A slatted shutter in a tool trolley stores itself down the back, and a track on each side guides the slat ends there; 6,000 are needed a year. The datums are the post's face and the curtain's centre plane. Slats are 6 mm thick and end 3.75 mm from the post's face when centred, with 1.25 mm of end play either way. The post takes 2.9 mm countersunk screws on the curtain plane, at mid-height and 240 mm above and below; 578 mm of height is free, centred on the middle screw. Shelf rims stand 9 mm inside the curtain plane. Outside it, a wire panel's uprights begin at 12 mm, and its 1.5 mm end hooks lie against the post, reaching in to 6.4 mm; the track must catch them and back the panel.

Guiding slats and holding the wire panel both need a constant section, so this is an aluminium extrusion, 6063-T6, sawn to 577 mm, drilled and powder coated.

The groove is 7.2 mm wide between its lips, giving a 6 mm slat 0.6 mm each side, and 9 mm wide behind them. The track's depth of 13 mm covers 9.25 mm of a centred slat and still 8 mm at the end of its play. The channel is 11.6 mm wide outside, so it clears the shelf rims by 3.2 mm.

A 1.3 mm flange reaches out to the panel's uprights. It stands 1.8 mm off the post, and the 1.5 mm hooks are caught behind it, so the panel's sides cannot draw in toward the middle. Pulled straight outward, the hooks slide free after 5.6 mm; only the panel's own stiffness between its riveted top and bottom edges resists that.

The screws go in through the groove. Their countersinks set the heads 0.15 mm below its floor, out of the slats' way. The holes are symmetrical, so the same piece turned end for end fits the other side.

CAD program (CadQuery, mm):

```python
"""Back track. Its flange backs the mesh and catches the hooks. Turned end for end, it fits the other side."""

import cadquery as cq

PLATE = 1.52
DEPTH = 390
HEIGHT = 800
TOP_H = 22
OVERHANG = 4
TOP_LAP = 2
FACE_Y = DEPTH / 2 - OVERHANG
FLOOR_Z, TOP_Z = 100, HEIGHT - TOP_H + TOP_LAP
MID_Z = (TOP_Z + FLOOR_Z) / 2
HEADER_Z = 729
RAIL_DEPTH = 18
WIRE = 1.5
HOOK_GAP = 1.8
LIP_Y = RAIL_DEPTH - FACE_Y
MESH_Y = LIP_Y + PLATE + WIRE / 2
CURTAIN_Y = 158
GROOVE = 7.2
TRACK_DEPTH = 13
TRACK_WEB = 2.5
TRACK_WALL = 1.3
TRACK_GAP, HEAD_SINK = 0.5, 0.15  # at each end of a track; of its screws under the groove's floor
BACK_ROOM = 9  # inside the back tracks
TRACK_SCREWS_Z = (MID_Z - 240, MID_Z, MID_Z + 240)
ST29_CLEAR = 3.3
ST29_CONE = 6.3
FROM_BACK = (False, True)
room = BACK_ROOM
bottom = 2 * MID_Z - HEADER_Z
flange = -MESH_Y - WIRE / 2 - CURTAIN_Y
length = HEADER_Z - bottom - 2 * TRACK_GAP

part = (
    cq.Workplane("XY", origin=(0, 0, bottom + TRACK_GAP - MID_Z))
    .rect(TRACK_DEPTH, room + 2 * TRACK_WALL, centered=FROM_BACK)
    .extrude(length)
    .moveTo(HOOK_GAP, -flange)
    .rect(TRACK_WALL, flange, centered=False)
    .extrude(length)
    .moveTo(TRACK_WEB, 0)
    .rect(TRACK_DEPTH, GROOVE, centered=FROM_BACK)
    .cutBlind(length)
    .moveTo(TRACK_WEB, 0)
    .rect(TRACK_DEPTH - TRACK_WEB - TRACK_WALL, room, centered=FROM_BACK)
    .cutBlind(length)
    .edges("|Z")
    .fillet(0.4)
)

result = (
    part.copyWorkplane(cq.Workplane("YZ", origin=(TRACK_WEB, 0, 0)))
    .pushPoints([(0, z - MID_Z) for z in TRACK_SCREWS_Z])
    .cskHole(ST29_CLEAR, ST29_CONE + 2 * HEAD_SINK, 90)
)
```
